A robot's forearm, built 1,000 times a year, needs a light hollow link between its turning root and its wrist, which bears up to 1,740 N m of reversing bending at the root in a dusty hall. At the root face (datum) there are a 100 mm centring bore, eight M8 threads on 138 mm from 22.5° in steps of 45°, and an 8 mm diamond pin at 0° on 69 mm radius; at the wrist face, 813 mm away, there are a 60 mm spigot 4 mm long, eight M8 threads on 86 mm in pairs 11.5° either side of 0°, 90°, 180° and 270°, and an 8 mm diamond pin at 45° on 43 mm radius. A 32 mm drive shaft with 42 mm end collars turns inside and must stay near the axis while the wrist is off, and a hose clip takes an M5 thread at 783 mm and 135°.

Flange, tube and wrist end make one sand casting in A356, heat-treated to T6 and then machined at both ends, so there is no weld in the bending path.

The main tube is 114 mm outside with 8 mm walls. Its section modulus is about 66 cm³, so 1,740 N m gives 26 MPa, against some 50 that the casting bears in fatigue.

At the root a 17 mm flange of 156 mm takes the screws, with 14 mm left under their heads. The taper behind it has eight flutes, so a straight driver reaches every head. Each flute ends in a spot face with a 3 mm fillet, and the ribs between run on into the flange. These fillets are the spot to test.

At the wrist four side pockets, 52 mm long, let the M8 screws be laid in, with 14 mm of metal under their heads. A 44 mm bore just inside the wrist face guides the 42 mm collar.

The part in CadQuery (millimetres):

```python
"""Forearm tube. Z runs from root to wrist: the root face lies at z = 342, the wrist face at z = 1155."""

import math
import cadquery as cq


def polar(r, angle, centre=(0, 0)):
    return centre[0] + r * math.cos(math.radians(angle)), centre[1] + r * math.sin(math.radians(angle))


def ring(d, count, start=0, centre=(0, 0)):
    return [polar(d / 2, start + 360 * k / count, centre) for k in range(count)]


FOREARM_LENGTH = 1295
STOCK = 3  # left on castings for machining
EDGE = 0.5
PLAY = 0.1  # on the diameter of a pilot, and of what runs in a bought unit
BOLT_CLEAR, DOWEL_D = 9, 8
CLIP_D, CLIP_CORE = 5, 4.2

ROOT_END, TUBE_STEP, NOSE_END, TUBE_D, NOSE_D, ROOT_D, TUBE_FLANGE = 342, 888, FOREARM_LENGTH - 140, 114, 108, 156, 14
TUBE_CIRCLE, WRIST_CIRCLE, FLUTE = 138, 86, 23  # a straight driver reaches each root bolt along a flute
COLLAR_D, COLLAR_START = 122, 806  # it ends at the step
FLUTE_FLARE = 22.5  # of each side; a cutter reaches two flutes from one direction
TUBE_BOLTS = ring(TUBE_CIRCLE, 8, FLUTE_FLARE)
NOSE_TURN = 45  # the tube is fitted so far turned, which sets its pockets on the arm's diagonals; here they lie on X and Y
BOLT_SEAT, SEAT_FILLET = ROOT_END + TUBE_FLANGE, 3
POCKET_FLOOR = 33
WRIST_BOLTS = [polar(WRIST_CIRCLE / 2, 90 * k + 11.5 * side) for k in range(4) for side in (-1, 1)]
TUBE_PILOT, COUPLING_GUIDE = 100 - PLAY, 44


def rounded(corners):
    """Each corner as one point, or as the start, middle and end of its arc."""
    points = [cq.Vector(c[0], c[1]) for c in corners]
    result = []
    for k, (c, p) in enumerate(zip(corners, points)):
        if len(c) < 3:
            result.append([p])
            continue
        r = c[2]
        back = (points[k - 1] - p).normalized()
        ahead = (points[(k + 1) % len(points)] - p).normalized()
        half = back.getAngle(ahead) / 2
        result.append([
            p + back * (r / math.tan(half)),
            p + (back + ahead).normalized() * (r / math.sin(half) - r),
            p + ahead * (r / math.tan(half)),
        ])
    return result


def outline(workplane, corners):
    """Draws a closed outline; a corner's third number is its radius."""
    arcs = rounded(corners)
    start = arcs[0][-1]
    drawn = workplane.moveTo(start.x, start.y)
    for arc in arcs[1:] + arcs[:1]:
        drawn = drawn.lineTo(arc[0].x, arc[0].y)
        if len(arc) == 3:
            drawn = drawn.threePointArc((arc[1].x, arc[1].y), (arc[2].x, arc[2].y))
    return drawn.close()


def turned(tool, angle):
    return tool.rotate((0, 0, 0), (0, 0, 1), angle)


def holes(level, at, d, depth):
    """Equal holes along Z from level; a negative depth runs down."""
    return cq.Workplane("XY", origin=(0, 0, level)).pushPoints(at).circle(d / 2).extrude(depth)


def forearm_tube_section():
    r, end, pilot, guide = TUBE_D / 2, ROOT_END, TUBE_PILOT / 2, COUPLING_GUIDE / 2 - STOCK
    seat = BOLT_SEAT + STOCK
    return [
        (43, end - 4), (pilot - 1, end - 4), (pilot, end - 3), (pilot, end),
        (ROOT_D / 2 - EDGE, end), (ROOT_D / 2, end + EDGE), (ROOT_D / 2, seat),
        (68, seat, 8), (66, end + 62, 30), (r, end + 104, 100),
        (r, COLLAR_START, 8), (COLLAR_D / 2, COLLAR_START + 10, 8), (COLLAR_D / 2, TUBE_STEP - 4, 4), (NOSE_D / 2, TUBE_STEP + 6, 8),
        (NOSE_D / 2, NOSE_END - EDGE), (NOSE_D / 2 - EDGE, NOSE_END),
        (guide, NOSE_END), (guide, NOSE_END - 34), (24, NOSE_END - 44), (24, NOSE_END - 72),
        (46, NOSE_END - 110), (46, TUBE_STEP + 3, 10), (53, TUBE_STEP - 9, 10), (53, COLLAR_START + 12),
        (49, COLLAR_START + 2), (49, end + 60), (43, end + 20),
    ]


tube = outline(cq.Workplane("XZ"), forearm_tube_section()).revolve(360, (0, 0), (0, 1))

# Cast into the taper behind the root flange, for the bolts' heads and the driver
apex = (TUBE_CIRCLE / 2 - FLUTE / 2 / math.sin(math.radians(FLUTE_FLARE)), 0)
flute = (
    outline(
        cq.Workplane("XY", origin=(0, 0, BOLT_SEAT)),
        [(*apex, FLUTE / 2), polar(50, -FLUTE_FLARE, apex), polar(50, FLUTE_FLARE, apex)],
    )
    .extrude(ROOT_END + 120 - BOLT_SEAT)
    .faces("<Z").edges("not >X").fillet(SEAT_FILLET)
)
for x, y in TUBE_BOLTS:
    tube = tube.cut(turned(flute, math.degrees(math.atan2(y, x))))

# pockets behind the wrist bolts
pocket = (
    cq.Workplane("YZ", origin=(POCKET_FLOOR, 0, NOSE_END - 40))
    .rect(47, 52)
    .extrude(TUBE_D - POCKET_FLOOR)
    .edges("|X").fillet(6.5)
)
for k in range(4):
    tube = tube.cut(turned(pocket, 90 * k))

# root bolts and dowel
tube = tube.cut(holes(ROOT_END, TUBE_BOLTS, BOLT_CLEAR, TUBE_FLANGE))
tube = tube.cut(holes(ROOT_END, [(TUBE_CIRCLE / 2, 0)], DOWEL_D, 9))

# wrist bolts and dowel
tube = tube.cut(holes(NOSE_END, WRIST_BOLTS, BOLT_CLEAR, -14))
tube = tube.cut(holes(NOSE_END, [polar(WRIST_CIRCLE / 2, 90 - NOSE_TURN)], DOWEL_D, -10))

# wrist pilot and coupling guide, each with its lead-in chamfer
# the guide keeps the drive tubes' ends near the axis while the wrist is off
guide = COUPLING_GUIDE / 2
seats = (
    cq.Workplane("XZ")
    .polyline([
        (0, NOSE_END - 43), (guide, NOSE_END - 43), (guide, NOSE_END - 6), (guide + 1, NOSE_END - 5),
        (30, NOSE_END - 5), (30, NOSE_END - 1), (31, NOSE_END), (0, NOSE_END),
    ])
    .close()
    .revolve(360, (0, 0), (0, 1))
)
tube = tube.cut(seats)

# the clip's tapped hole in the side of the nose
clip_plane = cq.Workplane("YZ", origin=(NOSE_D / 2 + PLAY, 0, NOSE_END - 30))
clip_thread = clip_plane.circle(CLIP_D / 2).extrude(-10).union(clip_plane.circle(CLIP_CORE / 2).extrude(-13))
tube = tube.cut(turned(clip_thread, 180 - NOSE_TURN))

result = tube
```
